Half the body of a toy letter B that unfolds into a robot; 100,000 a year. X runs from the spine, Y from the foot, Z from the joint plane to the face at 13.75 mm.

- Outline: Y 16.25 to 80; spine at X 0, above Y 34.75 at X 23.75; belly X 65.5, waist X 53.8, chest X 61.
- Other half: 2 mm screws enter 4.7 mm at (57.3, 71.7), (61.7, 28.6), (4.6, 30.2); 2 mm locating holes at (15, 32), (48, 45).
- Head: pivots at (47.5, 77.3) in a 3.2 mm bore starting at Z 9.8; a pad inside lies 0.85 mm off the axis. It folds back into the body and stays where put.
- Door link: jaws 2.15 mm apart, axis X 27.15, Z 11.25, Y 34.75 to 50.2; clicks at 0, 57.5, 115 degrees.
- Pod link: same jaws, axis Y 19.6, Z 11.25, X 25 to 41.5; clicks at 0, 75 degrees.
- Closed links' backs: Z 9.05. Snap-on push: 55 N.
- Tracks stow from below to Y 28.
- Shut door: back at Z 4.9, X 15.55 to 23.25; it needs a rest near Y 48.

The half is a shell whose features can be reached along Z, so I injection mould it in ABS and open the mould across the letter. Walls are mostly 1.2 to 1.4 mm, and the belly is open below for the tracks.

The jaws need something to click on, so each link gets two facing pins, 2.7 mm thick and 1.8 mm long, with flats 2.3 mm apart at every click angle. On the door link's pins, which have three pairs of flats, 55 N at 1 mm over a section modulus of 1.3 mm³ gives 42 MPa, about where ABS yields, so that push is to be tested. Ribs carry the pins. The back wall ends at Z 9.0 and stops the door link flush; a bar does the same for the pod link.

The head's friction comes from an 8.5 mm axle that tapers to 2.1 mm. The pad presses about 0.2 mm into it and bends it. A notch in the back, 6 mm wide in this half, lets a finger lift the head.

Screws bite in blind bosses tied to the nearest wall, so this face shows no screw holes.

The model, in FreeCAD:

```python
"""Torso right."""

import math
import FreeCAD as App
import Part
from FreeCAD import Vector

DRAFT = 0.6
WALL, RIB = 1.4, 1.2
RELIEF = 0.3
LEAD = 0.3  # lead-in of bores and pins
PLAY = 0.2  # end play of a pivot
CLOSE_GAP = 0.05  # between faces that all but touch
SEAM = 0.5
BEYOND = 90  # outside every piece
HEIGHT = 80
HALF = 13.75
CHEST, BELLY = 61, 65.5
OUTLINE = [(0, 0), (54.5, 0), (BELLY, 9.5), (BELLY, 35), (53.8, 45), (CHEST, 51.5), (CHEST, 73.5), (54.5, HEIGHT), (0, HEIGHT)]
WAIST = OUTLINE[4]
CORNER, WAIST_CORNER = 2, 0.6
EDGE = 1.3
BAND, BAND_RISE = 3.1, 0.5
FIELD = HALF - BAND_RISE
CEILING = FIELD - WALL
POD_SEAM, DECK_SEAM, DOOR_SEAM = 16, 35, 23.5
SOLE, DECK, BACK = POD_SEAM + SEAM / 2, DECK_SEAM - SEAM / 2, DOOR_SEAM + SEAM / 2
COUNTER_RIM, COUNTER_DEPTH = 2.7, 4.5
UPPER_COUNTER = (BACK, 39.5, 50.2, 64.2, 4.2)  # rear, front, bottom, top, corner
LOWER_COUNTER = (22.8, 41.8, 21.9, DECK, 3.6)
PATCH = [(22.5, 0), (22.7, 10.8), (35.6, 10.8), (38.2, 8.8), (39.4, 6.4), (41.4, 6.4), (41.6, 0)]  # belly plate: height, half width
HINGE_DEPTH = 2.5
HINGE_Z = HALF - HINGE_DEPTH
DOOR_PITCH = 7.3
TORSO_PIN_D = 2.7
PIN_FLATS, PIN_LENGTH = 2.3, 1.8
FORK_GAP = 1
LEAF = 1.7
LINK_PARTING = FORK_GAP / 2
STOP_Z = HINGE_Z - LINK_PARTING - LEAF - CLOSE_GAP  # ledges behind the links stop every hinge flush
SEAM_BEVEL = 0.9  # lets the corners roll past each other
LIP_GAP = 0.2
DOOR_LIPS = (3.2, 2.9)  # how far the link reaches past its pins: in the torso, in the door
POD_LIPS = (2.1, 6.05)
NICHE_Y = (DECK, UPPER_COUNTER[2])
POD_NOTCH_X = (25, 41.5)
PIN_RIB_Z = 9.3
TORSO_DOOR_PIN = DOOR_SEAM + DOOR_PITCH / 2
TORSO_POD_PIN = LOWER_COUNTER[2] - LIP_GAP - POD_LIPS[0]  # so high that a track swings within its own half of the letter
TORSO_STOP_Y = (16.6, 17.8)
TORSO_STOP_DEPTH = 2
DOOR_REST = (15, 48, 1)  # shelf on the back that carries the shut doors: rear end, height, ramp
PILOT = 1.6
BOSS = 4.2
TORSO_SCREWS = [((57.3, 71.7), 0), ((61.7, 28.6), 0), ((4.6, 30.2), 180)]  # place, way to the wall
TORSO_DOWELS = [(15, 32), (48, 45)]
DOWEL_D, DOWEL_LENGTH, DOWEL_PLAY = 2, 2.5, 0.25
NECK = (47.5, 77.3)
NECK_R = 2.8
AXLE_D, AXLE_TAPER, AXLE_LENGTH = 3, 3, 8.5
HEAD_HALF = 9.8
CROWN_HALF = 8.3
HEAD_REST = (29.5, 66.2)  # front edge and top of the two ledges under the stowed head
FINGER_NOTCH = (56, 6, 4)  # in the back, to lift the stowed head by: bottom, half width, corner
HATCH_HALF, HATCH_SILL = HEAD_HALF + PLAY, 78
DOOR_PARTING = 4.9
POD_LINK_POSE = 75
DOOR_LINK_POSE = 115


def polygon(points, corner=0):
    """A profile is a list of corners: x, y, radius."""
    return [(x, y, corner) for x, y in points]


def rect(x0, x1, y0, y1, corner=0):
    return polygon([(x0, y0), (x1, y0), (x1, y1), (x0, y1)], corner)


def directions(points, i):
    """Directions of the sides before and after a corner."""
    before, at, after = (Vector(p[0], p[1], 0) for p in (points[i - 1], points[i], points[(i + 1) % len(points)]))
    return (at - before).normalize(), (after - at).normalize()


def inset(points, amount):
    """Moves the sides of a counterclockwise profile inward; the rounded corners keep their centres."""
    moved = []
    for i, (x, y, r) in enumerate(points):
        a, b = directions(points, i)
        k = amount / (1 + a.dot(b))
        if r:
            r -= math.copysign(1, a.cross(b).z) * amount
        moved.append((x - k * (a.y + b.y), y + k * (a.x + b.x), r))
    return moved


def section(points, z):
    """Wire of a profile at height z."""
    corners = []
    for i, (x, y, r) in enumerate(points):
        at = Vector(x, y, z)
        if r:
            a, b = directions(points, i)
            half = a.getAngle(b) / 2
            reach = r * math.tan(half)
            middle = at + (b - a).normalize() * (r / math.cos(half) - r)
            corners.append([at - a * reach, middle, at + b * reach])
        else:
            corners.append([at])
    edges = []
    for i, corner in enumerate(corners):
        edges.append(Part.LineSegment(corners[i - 1][-1], corner[0]).toShape())
        if len(corner) == 3:
            edges.append(Part.Arc(*corner).toShape())
    return Part.Wire(edges)


def pad(points, z0, z1, draft=DRAFT, true_at=None):
    """Extrudes a profile from z0 to z1. It narrows that way by the draft, and has its drawn size at z0 or at true_at."""
    if not draft:
        return Part.Face(section(points, z0)).extrude(Vector(0, 0, z1 - z0))
    neutral = z0 if true_at is None else true_at
    slope = math.copysign(math.tan(math.radians(draft)), z1 - z0)
    wires = [section(inset(points, (z - neutral) * slope), z) for z in sorted((z0, z1))]
    return Part.makeLoft(wires, True, True)


def post(at, d, z0, z1, draft=DRAFT):
    """A round post that narrows from z0 down to z1."""
    length = z0 - z1
    tip = d / 2 - length * math.tan(math.radians(draft))
    return Part.makeCone(d / 2, tip, length, Vector(*at, z0), Vector(0, 0, -1))


def tied_boss(at, d, way, reach, z0, z1, draft=DRAFT):
    """A boss joined over its whole width to the wall that lies reach away."""
    wires = []
    for z in sorted((z0, z1)):
        r = d / 2 - abs(z - z0) * math.tan(math.radians(draft))
        p = [Vector(0, -r, z), Vector(reach, -r, z), Vector(reach, r, z), Vector(0, r, z)]
        edges = [Part.LineSegment(p[i], p[i + 1]).toShape() for i in range(3)]
        edges.append(Part.Arc(p[3], Vector(-r, 0, z), p[0]).toShape())
        wires.append(Part.Wire(edges))
    boss = Part.makeLoft(wires, True, True)
    boss.Placement = App.Placement(Vector(*at, 0), App.Rotation(Vector(0, 0, 1), way))
    return boss


def along_y(profile, y0, y1):
    """Extrudes a profile drawn in X and Z."""
    solid = pad(profile, 0, y1 - y0, draft=0)
    solid.Placement = App.Placement(Vector(0, y1, 0), App.Rotation(Vector(1, 0, 0), 90))
    return solid


def along_x(profile, x0, x1):
    """Extrudes a profile drawn in Y and Z."""
    solid = pad(profile, 0, x1 - x0, draft=0)
    solid.Placement = App.Placement(Vector(x0, 0, 0), App.Rotation(Vector(1, 1, 1), 120))
    return solid


def turned(points, at, way):
    """Revolves (radius, length) points about the line from at along way."""
    face = Part.Face(Part.makePolygon([Vector(r, 0, length) for r, length in points + points[:1]]))
    solid = face.revolve(Vector(0, 0, 0), Vector(0, 0, 1), 360)
    solid.Placement = App.Placement(Vector(*at), App.Rotation(Vector(0, 0, 1), Vector(*way)))
    return solid


def pin(at, way, d, length, root=0.4):
    return turned([(0, -root), (d / 2, -root), (d / 2, length - LEAD), (d / 2 - LEAD, length), (0, length)], at, way)


def pin_slab(at, d, angle):
    """Profile of the slab between a pair of flats."""
    c, s = math.cos(math.radians(angle)), math.sin(math.radians(angle))
    return [(at + x * c - y * s, HINGE_Z + x * s + y * c, 0) for x, y, _ in rect(-d, d, -PIN_FLATS / 2, PIN_FLATS / 2)]


def hinge_pins(along, at, ends, d, clicks):
    """Two pins that face each other across a notch, along X or Y.

    A pair of flats lies along the link where it is flush, and another at each angle at which it clicks.
    """
    pins = []
    for way, end in zip((1, -1), ends):
        place, axis = ((end, at, HINGE_Z), (way, 0, 0)) if along is along_x else ((at, end, HINGE_Z), (0, way, 0))
        one = pin(place, axis, d, PIN_LENGTH)
        for angle in (0, *clicks):
            one = one.common(along(pin_slab(at, d, angle), -BEYOND, BEYOND))
        pins.append(one)
    return pins


def bore(at, way, d, depth, draft=0):
    """A cored hole with a lead-in at its mouth."""
    r = d / 2
    slope = math.tan(math.radians(draft))
    return turned([(0, 0), (r + LEAD, 0), (r - LEAD * slope, LEAD), (r - depth * slope, depth), (0, depth)], at, way)


UP, DOWN = (0, 0, 1), (0, 0, -1)
TORSO_DOOR_PINS = (along_y, TORSO_DOOR_PIN, NICHE_Y, TORSO_PIN_D, (-DOOR_LINK_POSE / 2, -DOOR_LINK_POSE))
TORSO_POD_PINS = (along_x, TORSO_POD_PIN, POD_NOTCH_X, TORSO_PIN_D, (-POD_LINK_POSE,))


def letter_outline():
    return [(x, y, WAIST_CORNER if (x, y) == WAIST else CORNER) for x, y in OUTLINE]


def counter(rear, front, bottom, top, corner):
    return polygon([(rear, bottom), (front - corner, bottom), (front, bottom + corner), (front, top - corner), (front - corner, top), (rear, top)])


def letter_half():
    """Half of the block, with its chamfer and the raised band round the sunk field."""
    slope = math.tan(math.radians(DRAFT))
    levels = [(0, 0), (HALF - EDGE, (HALF - EDGE) * slope), (HALF, HALF * slope + EDGE)]
    half = Part.makeLoft([section(inset(letter_outline(), amount), z) for z, amount in levels], True, True)
    return half.cut(pad(inset(polygon(OUTLINE), EDGE + BAND), HALF, FIELD, draft=0))


def seam_bevel(at, way):
    """Profile that breaks the edge between the face and a seam; the piece lies toward way."""
    return polygon([(at - way, HALF - SEAM_BEVEL - 1), (at + way * (SEAM_BEVEL + 1), HALF + 1), (at - way, HALF + 1)])


def torso_zone(back=BACK, deck=DECK, sole=SOLE):
    return polygon([(-1, sole), (BEYOND, sole), (BEYOND, BEYOND), (back, BEYOND), (back, deck), (-1, deck)])


def torso_room():
    """Open below, where the tracks stow."""
    room = pad(inset(letter_outline(), WALL), 0, CEILING)
    return room.common(pad(torso_zone(BACK + RIB, DECK - RIB, POD_SEAM - 2), 0, CEILING))


def head_hatch():
    return rect(BACK - 2, NECK[0] + NECK_R + PLAY, HATCH_SILL, BEYOND)


def door_niche():
    return rect(BACK - 2, TORSO_DOOR_PIN + DOOR_LIPS[0] + LIP_GAP, *NICHE_Y)


def torso_pod_notch():
    return rect(*POD_NOTCH_X, POD_SEAM - 2, TORSO_POD_PIN + POD_LIPS[0] + LIP_GAP)


def dowel_post(at, d):
    """The one under the deck is joined to it."""
    if at[1] < DECK:
        return tied_boss(at, d, 90, DECK - RIB / 4 - at[1], CEILING, 0)
    return post(at, d, CEILING, 0)


def torso_bosses(d):
    """Each boss runs to the middle of the wall beside it."""
    core = pad(inset(letter_outline(), WALL / 2), CEILING, 0)
    return [tied_boss(at, d, way, BOSS, CEILING, 0).common(core) for at, way in TORSO_SCREWS]


def head_axle():
    """A spring: a pad in the head bends its tip, which gives the friction."""
    return post(NECK, AXLE_D, HATCH_HALF, HATCH_HALF - AXLE_LENGTH, AXLE_TAPER)


def torso_half():
    half = letter_half()
    for sizes in (UPPER_COUNTER, LOWER_COUNTER):
        half = half.fuse(pad(counter(*sizes), FIELD, HALF, draft=0)).removeSplitter()
    half = half.common(pad(torso_zone(), 0, HALF, true_at=HALF))
    # raised plate on the belly
    plate = pad(inset(letter_outline(), -RELIEF), 0, CEILING)
    plate = plate.common(along_x(polygon(PATCH), WAIST[0], BEYOND))
    half = half.fuse(plate).removeSplitter()
    half = half.cut(torso_room())
    # ribs that carry the hinge pins
    ribs = []
    niche_front = TORSO_DOOR_PIN + DOOR_LIPS[0]
    for y0, y1 in ((NICHE_Y[0] - 2 * RIB, NICHE_Y[0] + 1), (NICHE_Y[1] - 1, NICHE_Y[1] + 2 * RIB)):
        ribs.append(pad(rect(BACK + RIB / 2, niche_front, y0, y1), CEILING, PIN_RIB_Z, draft=0))
    for x in (POD_NOTCH_X[0] - RIB, POD_NOTCH_X[1]):
        ribs.append(pad(rect(x, x + RIB, TORSO_STOP_Y[0], LOWER_COUNTER[2] + COUNTER_RIM), CEILING, PIN_RIB_Z, draft=0))
        ribs.append(pad(rect(x, x + RIB, TORSO_STOP_Y[0], TORSO_POD_PIN), PIN_RIB_Z, STOP_Z - TORSO_STOP_DEPTH, draft=0))
    # bar that stops the pod link, and shelf that carries the shut door
    bar = pad(rect(*POD_NOTCH_X, *TORSO_STOP_Y), STOP_Z, STOP_Z - TORSO_STOP_DEPTH, draft=0)
    end, height, ramp = DOOR_REST
    top = DOOR_PARTING - 2 * CLOSE_GAP
    shelf = pad(rect(end, BACK + RIB / 2, height, height + RIB), 0, top)
    shelf = shelf.cut(along_y(polygon([(end - ramp, top - ramp), (end + 3 * ramp, top + ramp), (end - ramp, top + ramp)]), height - 1, height + RIB + 1))
    for piece in ribs + [bar, shelf]:
        half = half.fuse(piece)
    half = half.removeSplitter()
    # the two sunk counters of the B
    for sizes in (UPPER_COUNTER, LOWER_COUNTER):
        hollow = inset(counter(*sizes), COUNTER_RIM)
        half = half.fuse(pad(inset(hollow, -WALL), CEILING, HALF - COUNTER_DEPTH - RIB, true_at=HALF - COUNTER_DEPTH)).removeSplitter()
        half = half.cut(pad(hollow, HALF, HALF - COUNTER_DEPTH))
    # opening for the head, the ledges that it lies on, and the notch through which a finger lifts it
    half = half.fuse(tied_boss(NECK, AXLE_D + PLAY, 90, HEIGHT - WALL / 2 - NECK[1], CEILING, HATCH_HALF, draft=0)).removeSplitter()
    half = half.cut(pad(head_hatch(), 0, HATCH_HALF))
    half = half.fuse(pad(rect(BACK + RIB / 2, HEAD_REST[0], HEAD_REST[1] - RIB, HEAD_REST[1]), CEILING, 0, true_at=CROWN_HALF)).removeSplitter()
    bottom, half_width, corner = FINGER_NOTCH
    half = half.cut(along_x(rect(bottom, BEYOND, -half_width, half_width, corner), BACK - 1, HEAD_REST[0] + 1))
    # hinges of door and pod
    half = half.cut(pad(door_niche(), HALF, STOP_Z))
    half = half.cut(pad(torso_pod_notch(), HALF, CEILING, draft=0))
    half = half.cut(along_y(seam_bevel(BACK, 1), NICHE_Y[1] - 1, BEYOND))
    half = half.cut(along_x(seam_bevel(SOLE, 1), -1, BEYOND))
    for piece in hinge_pins(*TORSO_DOOR_PINS) + hinge_pins(*TORSO_POD_PINS):
        half = half.fuse(piece)
    return half.removeSplitter()


torso = torso_half()
for boss in torso_bosses(BOSS):
    torso = torso.fuse(boss)
torso = torso.fuse(head_axle()).removeSplitter()
for at, _ in TORSO_SCREWS:
    torso = torso.cut(bore((*at, 0), UP, PILOT, CEILING - LEAD, DRAFT))
for at in TORSO_DOWELS:
    torso = torso.fuse(dowel_post(at, DOWEL_D + 2 * LEAD)).removeSplitter()
    torso = torso.fuse(pin((*at, 0), DOWN, DOWEL_D - DOWEL_PLAY, DOWEL_LENGTH))

result = torso.removeSplitter()
Part.show(result)
```
